- Gives the left screw of a wall box's front cover something to thread into.
- Datum: the plane of the box's mouth and the box's centre. The left side wall's inner face is at x = -187 mm.
- The M4 screw runs straight in at x = -177, y = 0. Its tip reaches 19 mm behind the mouth, or 13 mm when the box sits 6 mm deep in the wall; the thread must be filled in both cases.
- The cover's spigot reaches 9 mm behind the mouth along the side wall. The cover's boss round the screw, 9.5 mm across, reaches 10 mm.
- The device row ends at x = -152; cables pass between.
- Load: 100 N outward on the screw, when someone pulls at the cover's corner.
- 50,000 a year.

A 1 mm wall is too thin to thread, and the screw runs parallel to it, so an angle carries a nut out to the screw. It is stamped and folded from 1 mm DC01 steel and spot welded by its 20 mm leg.

The tab's face lies 10 mm behind the mouth, 1 mm clear of the spigot, and the boss just meets it. A 5.4 mm hole takes a self-clinching M4 nut, pressed in from behind so that the screw's pull seats it. The nut ends 13 mm behind the mouth, so the screw fills it in both positions, with nothing to spare when the box sits 6 mm deep.

The tab is 18 mm wide and stops 17 mm short of the devices. It is 80 mm long, but the load doesn't spread so far. From the 8 mm nut it fans out at about 45° to 27 mm at the leg, 9.5 mm away: 100 N x 9.5 mm over a section modulus of 27 x 1²/6 = 4.5 mm³ gives 211 MPa. DC01 can yield from 140 MPa, so the bend may take a slight set under the full pull. It doesn't give way: fully yielded, it carries 140 x 1²/4 = 35 N mm per mm, so 27 mm of the 80 mm hold the 950 N mm.

CAD program (OpenSCAD, mm):

```openscad
/*
Cover bracket. It takes the cover's left screw, behind the spigot.

The origin is on the screw's axis, at the tab's front face, 10 mm behind the box's mouth.
Z points into the box, Y to the left side wall and X down along it.
*/

$fn = 96;

screw_x = -177;
t = 1;
bend_r = 1;
box_w = 376;
clinch_d = 5.4;  // for M4 self-clinching nuts
tab_edge = 169;
tab_l = 80;
tab_leg = 20;

edge_y = tab_edge + screw_x;
wall_y = box_w / 2 - t + screw_x;  // outer face of the upright leg
outer_r = bend_r + t;

// Points of an arc of radius r about c, from angle a to angle b
function arc(c, r, a, b, n = $fn / 4) =
    [for (i = [0:n]) c + r * [cos(a + (b - a) * i / n), sin(a + (b - a) * i / n)]];

module profile() {
    bend = [wall_y - outer_r, outer_r];
    polygon(concat(
        [[edge_y, 0]],
        arc(bend, outer_r, -90, 0),
        [[wall_y, tab_leg], [wall_y - t, tab_leg]],
        arc(bend, bend_r, 0, -90),
        [[edge_y, t]]
    ));
}

module bracket() {
    difference() {
        rotate([90, 0, 90])
            linear_extrude(height = tab_l, center = true)
                profile();
        cylinder(h = 3 * t, d = clinch_d, center = true);
    }
}

bracket();
```
